A fan at the far end of this pump sucks cooling air through ducts round the cylinder. At the near end we need a piece that makes that air sweep over the hot bearing boss before it enters them.

Measure from the housing's end face, on the shaft axis. The housing is 187 mm across there, but cut flat 70 mm from the axis on the suction side. The filter box bolted to that flat ends 1 to 1.5 mm behind the end face. The housing's ducts reach out to 87 mm radius, and it has four M6 threads, 13 mm deep, at 87.5 mm radius on the diagonals. The bearing cover is 142 mm across and 10 mm high; its screw heads, at 63 mm radius, reach 16 mm. The boss and its cap are 85 mm across and end at 74 mm, where a grease nipple must stay in reach. A flat plate beside the housing has a cut-out of 95 mm radius.

The piece comes off at each service of the vanes. It carries no load but knocks. 400 a year.

Air has to enter close round the boss, so the ring narrows from the housing's 187 mm to a mouth 139 mm wide inside. That leaves 27 mm round the 85 mm boss. The ring ends at 47 mm, so the cap and its nipple stand clear.

It is a thin hollow shape with no fits, sand-cast in A356 with walls of about 5 mm for the sand and for knocks. The sides taper so that the pattern draws. Only the seat and the screw faces are machined.

At the base a 6 mm rim stands on the housing outside the ducts, except over the flat. There, for about 83° of its round, it hangs over the filter box with a slit of 1 to 1.5 mm. That is some 160 mm² against the mouth's 9500 mm² round the boss, so little air slips past the boss. The rim's 93.5 mm radius leaves 1.5 mm to the plate's cut-out.

Four lugs inside carry the screws, with 6.6 mm holes and 13 mm spot faces 19.5 mm up. An M6 x 30 gets 10.5 mm of thread. The neck starts at 81 mm radius, just where the spot faces end, so a key reaches every screw from the front.

The part in CadQuery (millimetres):

```python
"""Guide ring."""

import cadquery as cq

DRAFT = 1
CLEAR = {6: 6.6, 8: 9, 10: 12}
JACKET_R = 93.5
RING_T, RING_L, RING_ROOT_R, RING_MOUTH_R, RING_WALL, RING_SCREW_R = 19.5, 47, 81, 74.5, 5, 87.5


def section(*corners):
    """A sketch through corners (u, v), or (u, v, radius) where they are rounded."""
    points = [c[:2] for c in corners]
    sketch = cq.Sketch().polygon(points + points[:1])
    for u, v, r in (c for c in corners if len(c) > 2):
        sketch = sketch.reset().vertices(cq.selectors.NearestToPointSelector((u, v, 0))).fillet(r)
    return sketch.reset()


def ring_body():
    inner, under = JACKET_R - RING_WALL - 1, RING_T - RING_WALL + 1
    profile = section((inner, 0), (JACKET_R, 0), (JACKET_R - 0.5, RING_T + 1.5, 3), (RING_ROOT_R, RING_T + 1.5, 4), (RING_MOUTH_R, RING_L, 1.5),
                      (RING_MOUTH_R - RING_WALL, RING_L), (RING_ROOT_R - RING_WALL + 1, under, 4), (inner - 0.8, under, 3))
    body = cq.Workplane("XZ").placeSketch(profile).revolve(360, (0, 0, 0), (0, 1, 0))
    pad = cq.Sketch().rect(12, 16).vertices().fillet(4).reset()
    pads = (
        cq.Workplane("XY")
        .polarArray(RING_SCREW_R - 1, 45, 360, 4)
        .placeSketch(pad)
        .extrude(2 - RING_T, taper=DRAFT)
        .translate((0, 0, RING_T - 2))
    )
    return body.union(pads)


def screw_rods(z, d, length):
    return (
        cq.Workplane("XY", origin=(0, 0, z))
        .polarArray(RING_SCREW_R, 45, 360, 4)
        .circle(d / 2)
        .extrude(length)
    )


ring = (
    ring_body()
    .cut(screw_rods(0, CLEAR[6], RING_T))
    .cut(screw_rods(RING_T, 13, RING_L))
)

result = ring
```
